A soldering robot stands on a cabinet with a frame of welded mild steel tube. This part closes one side of the frame and stiffens it.

- Opening: 530 mm between the posts, 392.5 mm between the upper and lower rails. All tubes are 35 mm square.
- The outer face lies flush with the posts, and nothing may stand inward of the tubes.
- The table on top reverses with up to 60 N fore and aft; the cabinet's two sides share this as racking.
- It must not drum or dent when knocked by a knee or a trolley.
- Indoor workshop. The frame is coated as one piece after welding.
- 600 a year.

The panel has to fill a welded opening and brace it, so I weld it to the posts and coat it with the frame. DC01 sheet folds cleanly and welds to the tube.

Strength isn't the issue: 30 N of shear over 528.5 × 1.2 mm is 0.05 MPa. A flat 1.2 mm sheet of this size would drum, though, and its bare edge would be hard to weld. I fold all four edges back to make a pan 18 mm deep, well within the 35 mm tube. The side flanges give the welds a face against the posts.

The folds stiffen only the edges, though. Left bare, the middle would be a flat 1.2 mm sheet, which rings at some 30 to 55 Hz and dents under a trolley's corner. So I give it a backing: 12 mm plywood, 520 × 380 mm, glued all over the inside of the face once the frame is coated. In bending, the plywood alone is some 20 times as stiff as the sheet, and it bears the sheet up wherever a knock lands. It adds about 1.5 kg. With the sheet that makes 13.2 mm, within the pan's 18 mm.

The pan is 528.5 mm wide and 391 mm high, which leaves 0.75 mm at every edge, a gap that the welds can still bridge. A closer fit, touching both posts or with 0.2 mm at each rail, would be too tight: a welded opening can easily be 1 mm small, and the pan then won't go in. At each corner the blank is notched about 18.5 mm square, so that the flanges can be folded without meeting; the folded pan keeps a 2.7 mm opening there. Laser and press brake do all of the pan, and a saw cuts the plywood, with no tool to pay for.

The model, in CadQuery, is of the steel pan alone, as the plywood is a plain rectangle:

```python
"""Side panel; its plywood backing is glued in after coating."""

import cadquery as cq

CAB_D = 600
CAB_Z = 80
CAB_TOP = 545
TUBE = 35
TOP_T = 2.5
PANEL_T = 1.2
PANEL_DEPTH = 18
PANEL_GAP = 0.75  # at every edge, as a welded opening can come out small
POST_L = CAB_TOP - TOP_T - CAB_Z
OPEN_D = CAB_D - 2 * TUBE
OPEN_H = POST_L - 2 * TUBE


def folded(width, length, t):
    """A bent sheet along z with two flanges toward +y; the inside radius is t."""
    outer = cq.Workplane("XY").box(width, PANEL_DEPTH, length).edges("|Z and <Y").fillet(2 * t)
    inner = (
        cq.Workplane("XY")
        .box(width - 2 * t, PANEL_DEPTH, length)
        .edges("|Z and <Y")
        .fillet(t)
        .translate((0, t, 0))
    )
    return outer.cut(inner)


def pan(width, height):
    """A panel in the x-z plane with four flanges toward +y."""
    relief = 2 * PANEL_T + 0.3
    sides = folded(width, height - 2 * relief, PANEL_T)
    ends = folded(height, width - 2 * relief, PANEL_T).rotate((0, 0, 0), (0, 1, 0), 90)
    return sides.union(ends)


result = pan(OPEN_D - 2 * PANEL_GAP, OPEN_H - 2 * PANEL_GAP)
```
